- Holds the curved door of a food drum shut; one finger frees it with 3 to 12 N and lifts the door by it.
- Datum: the front edge of a 5 mm wide clip that holds the latch down on the door's frame; heights from the frame's face there.
- Catch edge on the drum: 19.5 mm ahead and 2.4 mm below, 14 mm wide.
- Drum wall: 6.3 mm below at 21 mm ahead; it must not be touched.
- Behind: the frame runs back 8 mm, then mesh lies 0.6 mm lower, where the latch may be anchored.
- Food pushes the door with 9 N, which puts 9.4 N on the catch edge.
- Fingertip room over the wall: at least 8 mm.
- Nothing more than 10 mm above the face.
- 250 °C, fat; 100,000 a year.

Catch, spring and handle can be one wire, so there is no pivot to clog. I bend it from 1.2 mm stainless 301 spring wire on a wire former. Two legs 11 mm apart run forward over the catch edge, turn down past it in two noses, and rise again to a square finger loop.

The nose's first bend is 81 degrees, not 90, so its flank slopes and the spring draws the door shut. That takes a preload: with a bend of 2 degrees in each leg just ahead of the clip, the flanks would only just touch the catch edge. So I make this bend 3.5 degrees, and the catch edge springs the legs back by about the other 1.5. The program draws the latch free, as it leaves the wire former. On the shut door the noses stop about 0.3 mm off the wall, and the loop stands 9 mm clear of it.

I estimate 7.5 N at the loop to free it. The loop is 30 mm from the clip, so the two legs see 7.5 × 30 / (2 × 0.17) = 660 MPa, which suits spring wire and not soft 304. Stiffness goes with the fourth power of diameter, so 1.5 mm wire would need about 18 N.

Bends have a 1.2 mm inside radius. Both wire ends meet in the heel, behind the clip, where little bends.

The part in FreeCAD (millimetres):

```python
"""Latch, drawn free, as it leaves the wire former. Both ends of the wire meet in the middle of the heel.

The origin is the centre of the door's curve, with x across the legs. The brief's datum lies FRAME_R out from it,
at ROOT_AT degrees from y toward z; ahead is the way the angle grows, and up is away from the origin.
"""

import math

import FreeCAD as App
import Part
from FreeCAD import Vector

WALL_R = 58  # inside radius of the mesh
MESH_T = 0.4
RAIL_R = WALL_R + MESH_T
FRAME_T = 0.6
FRAME_R = RAIL_R + FRAME_T
WIRE, LATCH_W, LATCH_GAP = 1.2, 11, 0.4
WIRE_BEND = 1.5 * WIRE
LATCH_R = FRAME_R + WIRE / 2
LEG_AT, ROOT_AT = 74, 83.5  # between these each leg lies on the door's frame
HEEL_DIP, HEEL_L = 10, 2.5  # behind them it slopes down to the heel, which lies on the mesh
LATCH_PRELOAD = 1.5  # degrees by which the catch edge springs the legs back on the shut door
LEG_BENDS = [(2 + LATCH_PRELOAD, 18.2), (81, 2.3), (-155, 2.4), (55, 2.4)]  # angle toward the drum's axis, straight after it: spring, flank, upright, finger loop


def polar(length, angle):
    return Vector(0, length * math.cos(math.radians(angle)), length * math.sin(math.radians(angle)))


def chord(radius, heading, angle):
    """The step from start to end of an arc that sets out at heading and turns by angle."""
    return polar(2 * radius * math.sin(math.radians(abs(angle) / 2)), heading + angle / 2)


def bend(start, radius, heading, angle):
    """The arc that sets out from start at heading and turns by angle."""
    middle = start + chord(radius, heading, angle / 2)
    return Part.Arc(start, middle, start + chord(radius, heading, angle)).toShape()


def quarter(start, end, centre):
    """The quarter circle from start to end."""
    middle = centre + (start - centre + end - centre) * math.sqrt(0.5)
    return Part.Arc(start, middle, end).toShape()


def latch_leg():
    """The middle line of one leg, from the heel to the finger loop."""
    heading = LEG_AT + 90 - HEEL_DIP
    heel = polar(HEEL_L, heading)
    dip = chord(WIRE_BEND, heading, HEEL_DIP)
    point = Vector(LATCH_W / 2, 0, 0) + polar(LATCH_R, LEG_AT)
    leg = [
        Part.LineSegment(point - dip - heel, point - dip).toShape(),
        bend(point - dip, WIRE_BEND, heading, HEEL_DIP),
        bend(point, LATCH_R, LEG_AT + 90, ROOT_AT - LEG_AT),
    ]
    point = point + chord(LATCH_R, LEG_AT + 90, ROOT_AT - LEG_AT)
    heading = ROOT_AT + 90
    for angle, straight in LEG_BENDS:
        leg.append(bend(point, WIRE_BEND, heading, angle))
        point = point + chord(WIRE_BEND, heading, angle)
        heading += angle
        end = point + polar(straight, heading)
        leg.append(Part.LineSegment(point, end).toShape())
        point = end
    return leg


side, inward = latch_leg(), Vector(-WIRE_BEND, 0, 0)
first, last = side[0], side[-1]
heel_tip, loop_tip = first.valueAt(first.FirstParameter), last.valueAt(last.LastParameter)
heel_corner = heel_tip - first.tangentAt(first.FirstParameter) * WIRE_BEND + inward
loop_corner = loop_tip + last.tangentAt(last.LastParameter) * WIRE_BEND + inward
wire_end = Vector(LATCH_GAP / 2, heel_corner.y, heel_corner.z)
loop_middle = Vector(0, loop_corner.y, loop_corner.z)

path = Part.Wire(
    [
        Part.LineSegment(wire_end, heel_corner).toShape(),
        quarter(heel_corner, heel_tip, heel_tip + inward),
        *side,
        quarter(loop_tip, loop_corner, loop_tip + inward),
        Part.LineSegment(loop_corner, loop_middle).toShape(),
    ]
)

profile = Part.Wire([Part.Circle(wire_end, Vector(1, 0, 0), WIRE / 2).toShape()])
half = path.makePipeShell([profile], True, False)
latch = half.fuse(half.mirror(Vector(0, 0, 0), Vector(1, 0, 0)))

result = latch
Part.show(result)
```
